- Closes the rear of a pen's barrel and keeps its air stem from being unscrewed and blown out.
- Datum: the barrel's rear face, 14 mm across before its broken edge. Inside is an M12 × 0.75 thread, 25 mm deep.
- The stem passes through, 9.4 mm across, and turns and slides there. Its finger knurl starts 9 mm behind the datum and must stay free.
- The stem's threaded collar runs in the same barrel thread. Its end face, 11 mm across, must be stopped 13 mm ahead of the datum.
- Load: 51 N from air at 8 bar, plus the user's twist against the stop.
- It must stay tight when the collar is turned against it, yet come out with a spanner for service. Nothing used to lock it may reach the collar's thread.
- Yearly need: 5,000.

The stop position sets the length of the spigot: 13 mm from the head's seat to the front face. With a 9.5 mm bore, that face meets the 11 mm collar on a ring of 24 mm², so 51 N gives only about 2 MPa.

The user's twist could loosen the nut, so it is tightened with thread lock on its last turns. The first 3 mm of the spigot is plain, 11 mm across. This keeps the lock four turns away from the moving collar. About 8 mm of full thread remains, with a relief under the head so that it seats squarely.

The head is 14 mm across to match the barrel and 7 mm long, which leaves 2 mm before the knurl. It is crowned down to 11.2 mm, with two flats 12 mm apart, open to the rear, for a spanner.

It is turned from free-cutting steel, milled and chromed.

CAD program (CadQuery, mm):

```python
"""Ring nut. z = 0 is the spigot's front face; z runs rearward, and the barrel's rear face is at z = 13."""

import cadquery as cq

EDGE = 0.3                                   # broken edges
CREST = 0.5
RELIEF = 1.5
VALVE_THREAD = 12
BODY_END_D = 14
NUT_HEAD_L, NUT_END_D, NUT_CROWN_R, NUT_AF, NUT_RIM = 7, 11.2, 25, 12, 1.4
NUT_BORE = 9.5
NUT_SPIGOT_L, NUT_PILOT_L = 13, 3            # the plain pilot keeps the thread lock four turns from the stem's collar
NUT_L = NUT_SPIGOT_L + NUT_HEAD_L

thread_r = VALVE_THREAD / 2
root_r = thread_r - CREST

# The two faces that are milled away
two_flats = (
    cq.Workplane("XY", origin=(0, 0, NUT_SPIGOT_L + NUT_RIM))
    .rarray(2 * NUT_AF, 1, 2, 1)
    .rect(NUT_AF, 2 * NUT_AF)
    .extrude(NUT_HEAD_L)
)

nut = (
    cq.Workplane("XZ")
    .moveTo(0, 0)
    .lineTo(root_r, 0)
    .lineTo(root_r, NUT_PILOT_L)
    .lineTo(thread_r, NUT_PILOT_L + CREST)
    .lineTo(thread_r, NUT_SPIGOT_L - RELIEF)
    .lineTo(root_r, NUT_SPIGOT_L - RELIEF)
    .lineTo(root_r, NUT_SPIGOT_L)
    .lineTo(BODY_END_D / 2 - EDGE, NUT_SPIGOT_L)
    .lineTo(BODY_END_D / 2, NUT_SPIGOT_L + EDGE)
    .radiusArc((NUT_END_D / 2, NUT_L - EDGE), -NUT_CROWN_R)
    .lineTo(NUT_END_D / 2 - EDGE, NUT_L)
    .lineTo(0, NUT_L)
    .close()
    .revolve(360, (0, 0, 0), (0, 1, 0))
    .faces(">Z")
    .workplane()
    .hole(NUT_BORE)
    .cut(two_flats)
)

result = nut
```
